One of two blades on a drone propeller that turns anticlockwise seen from above, at up to 4,500 rpm, where the blade must lift about 50 N and pulls outward with 2,700 N. It swings on a 9.5 mm bush, 25 mm from the rotor's axis, and its tip may reach 360 mm from that axis. The root lies on a hub face with 13 mm from the bush to a square block; a clamp plate 7 mm above the face reaches 11 mm beyond the bush, and a 1 mm shim and a spring needing 1 mm lie under it. In half of the propellers all this is turned over, with the hub above the root, while the blade stays the same way up; the hub face too ends 11 mm from the bush's axis. The pull is taken by a steel eye inside the blade, 1.9 mm thick, 18 mm wide, reaching 44 mm outward, with three cross slots. Some propellers start under sea water. 288 a year.

The blade must be stiff, repeatable and indifferent to water. PPS with 40% glass takes up no water, and moulding it over the eye locks the plastic into the slots. At 288 a year one mould pays.

Shim and spring leave 5 mm for the root, which covers the eye by 1.55 mm a side. Its 12 mm radius clears the hub's block by 1 mm. Past the clamp plate or the hub face, whichever lies above, the back swells to 7.2 mm over the eye, where bending is greatest. Pins in both mould halves pinch the eye at mid-thickness and leave four 2.5 mm holes in each face.

Outboard, the chord grows to about 59 mm and the pitch angle falls from 15.5° to 10°, since the tip moves faster. The section is 4.5 mm thick over the inner half and cambered by up to 4.2 mm, which adds lift and stiffness. The leading edge is rounded. The tip ends 355 mm from the rotor's axis.

The model, in build123d:

```python
"""Anticlockwise blade. The origin lies on the bush's axis at the root's mid-thickness, 25 mm from the rotor's axis; x runs outward, y to the leading edge and z up. Moulded over its eye; the shank stays flat as far as 30 mm, and has turned by 3° where the eye's tongue ends. Blades are paired to 0.1 g, and each propeller is balanced on its hub by sanding the heavy tip."""

import math
from build123d import *

ROOT_T = 5
ROOT_W = 24
EYE_W, EYE_T, EYE_TONGUE = 18, 1.9, 44  # a steel eye in each root takes the blade's pull, 2700 N at full speed
EYE_KEY_XS, EYE_KEY, EYE_PIN = (21, 29, 37), (4, 11), (13, 2.5)  # slots that the plastic fills; pin: place and diameter of the mould's second pin
EYE_PADS, EYE_PAD_D = [(-7, 0), (13, -6), (13, 6), (41.5, 0)], 2.5  # pins of both mould halves pinch the eye here, at mid-thickness
BUSH_HOLE = 9.6
NOSE = 0.6  # how far the leading edge is rounded
BLADE_ROWS = [  # from the bush's axis, leading edge, trailing edge, thickness, edge thickness, pitch angle, camber; the camber and the shank's swell over the eye stiffen it
    (ROOT_W / 2, ROOT_W / 2, -ROOT_W / 2, ROOT_T, ROOT_T, 0, 0), (20, 12.2, -13, 7, 4.4, 0, 0), (30, 13, -16, 7.2, 3.4, 0, 0), (44, 14.5, -24, 5.2, 4, 3, 0.3),
    (62, 17, -34, 4.5, 3.2, 9, 3.6), (85, 19, -38, 4.5, 2.2, 15.5, 4.2), (125, 19, -35, 4.5, 1.8, 15, 3.8), (175, 17, -30, 4.5, 1.3, 12, 2.8), (230, 14, -23, 4, 1.1, 11, 1.5),
    (285, 10, -17, 2.6, 1.1, 11, 0.4), (315, 5, -13, 1.8, 1.1, 10, 0), (330, -2, -9, 1.3, 1.1, 10, 0)]


def aerofoil(x, lead, trail, thick, edge, pitch, camber):
    """A cambered section whose chord rises toward the round leading edge at +y."""
    steps, rise, nose = [0, 0.08, 0.2, 0.35, 0.55, 0.8, 1], math.tan(math.radians(pitch)), NOSE if pitch else 0

    def side(way, share):
        points = []
        for u in steps:
            y, fullness = (lead - nose) * (1 - u) + trail * u, math.sin(math.pi * u ** 0.65)
            points.append(Vector(x, y, y * rise + 4 * camber * u * (1 - u) + way * (edge / 2 + share * (thick - edge) * fullness)))
        return points
    back, face = side(1, 0.85), side(-1, 0.15)
    return Wire([Edge.make_spline(back, parameters=steps), Edge.make_line(back[-1], face[-1]), Edge.make_spline(face, parameters=steps),
                 Edge.make_spline([face[0], Vector(x, lead, lead * rise), back[0]], parameters=[0, 0.5, 1])])


def eye_holes():
    with BuildSketch() as holes:
        Circle(BUSH_HOLE / 2)
        with Locations((EYE_PIN[0], 0)):
            Circle(EYE_PIN[1] / 2)
    return holes.sketch


def make_blade_eye():
    with BuildPart() as eye:
        with BuildSketch() as plan:
            Circle(EYE_W / 2)
            Rectangle(EYE_TONGUE, EYE_W, align=(Align.MIN, Align.CENTER))
            fillet(plan.vertices().group_by(Axis.X)[-1], 4)
            add(eye_holes(), mode=Mode.SUBTRACT)
            with Locations(*[(x, 0) for x in EYE_KEY_XS]):
                SlotOverall(EYE_KEY[1], EYE_KEY[0], rotation=90, mode=Mode.SUBTRACT)
        extrude(amount=EYE_T / 2, both=True)
    return eye.part


with BuildPart() as blade:
    add(Solid.make_loft([aerofoil(*row) for row in BLADE_ROWS]))
    with BuildSketch():
        Circle(ROOT_W / 2)
        Rectangle(BLADE_ROWS[0][0], ROOT_W, align=(Align.MIN, Align.CENTER))
    extrude(amount=ROOT_T / 2, both=True)
    extrude(eye_holes(), amount=ROOT_T, both=True, mode=Mode.SUBTRACT)
    with Locations(*EYE_PADS):
        Cylinder(EYE_PAD_D / 2, 2 * ROOT_T, mode=Mode.SUBTRACT)
    add(make_blade_eye(), mode=Mode.SUBTRACT)

result = blade.part
```
